Please design the intermediate wheel in a robot vacuum's roller drive: a toothed belt turns it, and it turns the roller's gear.

It runs on a fixed 2 mm steel pin. Along the pin, measured from the motor's face, the supports on either side are at 2.2 and 15.2 mm. The roller's gear has 36 teeth, module 0.6, 20°, shifted -0.3. It spans 2.5 to 6.9 mm, on an axis 14.4 mm away, and must turn at a third of this wheel's speed.

The belt is GT2, 6 mm wide and 110 mm long, and lies from 8.7 to 14.7 mm. The motor's pulley has 16 teeth, 25.86 mm away, with a flange at the belt's far side only. The case's wall is 14.1 mm from the pin.

The roller needs 1,200 rpm from a 9,500 rpm motor, and 0.12 N m at a jam. Grease at assembly only. 50,000 a year.

The speeds fix the teeth. A third of the speed at 36 teeth means a 12-tooth pinion, and 40 belt teeth against 16 make 7.5:1 in all, or 1,270 rpm unloaded. Forty teeth also suit the 110 mm belt at its centres.

Pinion and pulley are one acetal moulding, so no joint carries the torque. The pinion is shifted +0.3, which thickens its roots. At a jam it bears 0.12 / 0.0108 = 11 N over 4.4 mm, about 14 MPa with a Lewis factor of 0.3.

A single flange, 27.2 mm across, stands between pinion and pulley. The motor's pulley guards the belt's other edge, so the belt slips on from the open side. The mould parts at the flange.

The pulley is hollowed 5.6 mm deep, which leaves a rim of 1.7 mm under the tooth gaps and 2.5 mm between them, so that it doesn't sink. The bore is 2.15 mm and runs the full 12.6 mm, to spread the load on the pin.

The tooth gaps follow the standard GT2 groove, 0.76 mm deep, for the belt's teeth stand 0.75 mm high. In gaps of 0.66 mm the belt would ride 0.09 mm high, off its pitch and too tight at fixed centres. The gaps' lips are rounded by 0.15 mm, to clear the fillets at the roots of the belt's teeth; sharp ones would hold the belt up by about 0.08 mm. The motor's pulley needs the same groove, 0.76 mm deep with rounded lips, and its designer is asked for it.

The model, in CadQuery:

```python
"""Belt cluster."""

import math
import cadquery as cq

DRAFT = 0.6
MODULE, PRESSURE_ANGLE, SHIFT, BACKLASH = 0.6, 20, 0.3, 0.12
PINION_TEETH = 12
CLUSTER_AT = (2.4, 6.4)
PIN_D = 2
BELT_PITCH = 2
BIG_PULLEY = 40
PULLEY_AT = 8.4
PULLEY_END = 15


def polar(r, angle):
    return r * math.cos(math.radians(angle)), r * math.sin(math.radians(angle))


def turned(profile):
    """A profile of (radius, z) points revolved about the z axis."""
    return cq.Workplane("XZ").polyline(profile).close().revolve(360, (0, 0, 0), (0, 1, 0))


def spur(teeth, shift, z0, z1):
    """Involute teeth, the first on +x."""
    alpha, pitch = math.radians(PRESSURE_ANGLE), MODULE * teeth / 2
    base, tip, root = pitch * math.cos(alpha), pitch + MODULE * (0.92 + shift), pitch - MODULE * (1.25 - shift)

    def involute(a):
        return math.tan(a) - a

    def half(r):
        thickness = MODULE * (math.pi / 2 + 2 * shift * math.tan(alpha)) - BACKLASH / 2
        return math.degrees(thickness / (2 * pitch) + involute(alpha) - involute(math.acos(min(base / r, 1))))

    def on(r, s, k):
        return polar(r, 360 * k / teeth + s * half(r))

    middle = (root + tip) / 2
    outline = cq.Workplane("XY", origin=(0, 0, z0)).moveTo(*on(root, -1, 0))
    for k in range(teeth):
        outline = (
            outline.threePointArc(on(middle, -1, k), on(tip, -1, k))
            .lineTo(*on(tip, 1, k))
            .threePointArc(on(middle, 1, k), on(root, 1, k))
        )
        if k < teeth - 1:
            outline = outline.lineTo(*on(root, -1, k + 1))
    return outline.close().extrude(z1 - z0)


BELT_LAND = 0.254
GROOVE_DEPTH, GROOVE_LIP = 0.76, ((0.75, 0), (0.644, 0.044), (0.6, 0.15))  # GT2; half width and depth at three points of the rounded lip


def pitch_r(teeth):
    return teeth * BELT_PITCH / (2 * math.pi)


def pulley(teeth, flange, end):
    r, step = pitch_r(teeth) - BELT_LAND, 360 / teeth
    lip = [(r - depth, math.degrees(half / (r - depth))) for half, depth in GROOVE_LIP]
    outline = cq.Workplane("XY", origin=(0, 0, flange)).moveTo(*polar(r, -lip[0][1]))
    for k in range(teeth):
        left, right = [[polar(radius, k * step + s * angle) for radius, angle in lip] for s in (-1, 1)]
        outline = (
            outline.threePointArc(left[1], left[2])
            .threePointArc(polar(r - GROOVE_DEPTH, k * step), right[2])
            .threePointArc(right[1], right[0])
            .threePointArc(polar(r, (k + 0.5) * step), polar(r, (k + 1) * step - lip[0][1]))
        )
    return outline.close().extrude(end - flange)


def make_belt_cluster():
    flange = cq.Workplane("XY", origin=(0, 0, PULLEY_AT - 1)).circle(27.2 / 2).extrude(1)
    cluster = (
        spur(PINION_TEETH, SHIFT, CLUSTER_AT[0], PULLEY_AT - 1)
        .union(flange)
        .union(pulley(BIG_PULLEY, PULLEY_AT, PULLEY_END))
    )

    # The drafted recess around the hub
    floor = PULLEY_AT + 1
    narrowing = (PULLEY_END - floor) * math.tan(math.radians(DRAFT))
    recess = turned([
        (6.2 / 2, floor),
        (20 / 2 - narrowing, floor),
        (20 / 2, PULLEY_END),
        (6.2 / 2 - narrowing, PULLEY_END),
    ])

    # A hole with a lead-in chamfer at its mouth
    bore_r, lead = (PIN_D + 0.15) / 2, 0.2
    bore = turned([
        (0, CLUSTER_AT[0]),
        (bore_r + lead, CLUSTER_AT[0]),
        (bore_r, CLUSTER_AT[0] + lead),
        (bore_r, PULLEY_END),
        (0, PULLEY_END),
    ])
    return cluster.cut(recess).cut(bore)


result = make_belt_cluster()
```
